A hand-posed toy robot of about 110 g has both legs hung from one piece in its pelvis. Design that piece. Measure x sideways from the pelvis centre along the hip axis, and y down the spine from that axis.

- Each thigh grips a 7.5 mm ball centred at x = ±12.5. Its inner face is at x = ±9.1, and the slot for the ball's neck is 5.1 mm wide.
- The pelvis closes round the piece from front and back. Its walls have 5.0 mm round seats from x = ±3.0 to ±4.2.
- Between the walls, two ribs 1.4 mm wide face each other at x = 0, 3 mm apart, from y = −7 to −2.9.
- Swinging both legs together puts about 54 mN m on the piece, which must not turn.
- Either ball may take 50 N crosswise when the toy is pressed.
- The legs rub on the balls for thousands of movements.
- 200,000 a year.

Both balls go on one bar, so the legs pull against each other and not against the pelvis. I mould it in acetal, which is tough and wears well against the thighs.

The necks are 4.9 mm, to fit the 5.0 mm seats. From the pelvis wall to the ball's centre is 8.3 mm, so 50 N gives 415 N mm and, with the bore taken off, about 36 MPa. Acetal stands that.

A round bar would spin in its seats when both legs swing. A flat tab, 5.4 mm wide and 3 mm thick, reaches 7 mm up the spine and sits between the two ribs, so the friction stays at the balls.

Solid 7.5 mm balls would sink as they cool and lose their roundness. A core from each end leaves a bore that is 1.5 mm at the middle and widens toward the balls with draft. The mould parts through the middle of the balls.

The part in CadQuery (millimetres):

```python
"""Hip bar."""

import math
import cadquery as cq

DRAFT = math.tan(math.radians(1))
HIP_BALL = (7.5, 4.9)
BALL_BORE = 1.5
HIP_X = 12.5
HIP_TAB, HIP_TAB_T = (-2.7, -7, 2.7, 0), 3          # keys the hip bar between two ribs of the pelvis


def ball_stud(x, ball):
    """A ball at x on a neck that starts at the middle of the bar."""
    d, neck = ball
    head = cq.Workplane("YZ", origin=(x, 0, 0)).sphere(d / 2)
    return cq.Workplane("YZ").circle(neck / 2).extrude(x).union(head)


def ball_bore(end, mouth):
    """Cores out a ball and its neck along x."""
    r = BALL_BORE / 2
    return (
        cq.Workplane("XY")
        .polyline([(end, 0), (end, r), (mouth, r + DRAFT * abs(mouth - end)), (mouth, 0)])
        .close()
        .revolve(360, (0, 0, 0), (1, 0, 0))
    )


def make_hip_bar():
    x0, y0, x1, y1 = HIP_TAB
    stud = ball_stud(HIP_X, HIP_BALL)
    bore = ball_bore(0, HIP_X + HIP_BALL[0])
    return (
        cq.Workplane("XY")
        .moveTo((x0 + x1) / 2, (y0 + y1) / 2)
        .rect(x1 - x0, y1 - y0)
        .extrude(HIP_TAB_T / 2, both=True)
        .union(stud, clean=False)
        .union(stud.mirror("YZ"), clean=False)
        .cut(bore, clean=False)
        .cut(bore.mirror("YZ"), clean=False)
    )


result = make_hip_bar()
```
